We need a cross wall for the sealed hull of a small electric load carrier, 200 a year. It divides the battery bay from a motor bay and keeps the hull square when the carrier stands on two diagonal wheels with 3.4 kN on each.

Datum: middle of its foot, on the hull floor. The side walls are 675 mm apart and the deck is 278 mm up; all are welded steel.

Two 92 mm fans hang on it, 255 mm either side and 67 up, with an 88 mm bore and M4 screws on an 82.5 mm square. They blow out of the battery bay, and in a closed hull the same air must return. Battery cables cross within 140 mm of the middle, 227 up. Motor cables and harness cross 200 to 315 mm out, 140 to 263 up; a rubber strip guards them from the cut edge, and takes 1.5 mm off their opening all round. Water in the battery bay must reach drains in the motor bays, 130 mm off the middle.

The wall is welded to steel all round, so I make it of S235, laser cut from 2 mm sheet. It stays flat: fans, cables and air only need holes, and the floor, sides and deck hold its edges.

Each fan gets its 88 mm bore and four 4.5 mm holes. Above it a window of 130 x 144 mm spans 190 to 320 mm out and 122 to 266 up, which takes in all the motor cables, with 1.5 mm to spare over the highest once the rubber strip is on. That leaves 11 mm of sheet over the fan's bore and 12 mm under the deck. An upper middle window of 300 x 90 passes the battery cables. A second one below it saves 0.4 kg.

Bands 40 mm wide remain between the windows to carry the racking, and 15 mm corner radii keep cracks from starting. Two notches of 10 mm radius in the foot, 130 mm off the middle, let the water through.

The part in FreeCAD (millimetres):

```python
"""Bulkhead, drawn lying flat: y runs up from the hull's floor, z through the sheet.

The heights in WINDOWS and FAN_H are from the hull's underside, PAN_T below that floor.
"""

import FreeCAD as App
import Part
from FreeCAD import Vector

HULL_W = 680
HULL_H = 280
PAN_T = 2
SIDE_T = 2.5
SHEET_T = 2
SIDE_X = HULL_W / 2 - SIDE_T
WINDOWS = [(0, 215, 300, 90), (-255, 196, 130, 144), (255, 196, 130, 144), (0, 85, 300, 90)]  # bulkhead: x, height, size
WINDOW_R = 15
FAN_X = 255
FAN_H = 69
FAN_BORE = 88
FAN_SCREWS = 82.5
DRAIN_X = 130
LIMBER_R = 10  # notches in the bulkheads' feet let the battery's bay run off to the drains
SIDES, ENDS = (1, -1), (-1, 1)
CORNERS = [(sx, sy) for sy in ENDS for sx in SIDES]
CLEARANCE = {3: 3.4, 4: 4.5, 5: 5.5, 6: 6.6, 8: 9, 10: 11, 12: 13.5, 16: 16.5, 22: 22.5}


def four(x, y):
    return [(sx * x, sy * y) for sx, sy in CORNERS]


FAN_HOLES = four(FAN_SCREWS / 2, FAN_SCREWS / 2)


def make_bulkhead():
    sheet = Part.makeBox(2 * SIDE_X, HULL_H - PAN_T, SHEET_T, Vector(-SIDE_X, 0, 0))
    cuts = []
    for x, height, w, h in WINDOWS:
        window = Part.makeBox(w, h, SHEET_T + 2, Vector(x - w / 2, height - PAN_T - h / 2, -1))
        corners = [e for e in window.Edges if e.BoundBox.ZLength > SHEET_T]
        cuts.append(window.makeFillet(WINDOW_R, corners))
    for s in SIDES:
        x, y = s * FAN_X, FAN_H - PAN_T
        cuts.append(Part.makeCylinder(FAN_BORE / 2, SHEET_T + 2, Vector(x, y, -1)))
        for dx, dy in FAN_HOLES:
            cuts.append(Part.makeCylinder(CLEARANCE[4] / 2, SHEET_T + 2, Vector(x + dx, y + dy, -1)))
    for s in SIDES:
        cuts.append(Part.makeCylinder(LIMBER_R, SHEET_T + 2, Vector(s * DRAIN_X, 0, -1)))
    return sheet.cut(cuts)


result = make_bulkhead()
Part.show(result)
```
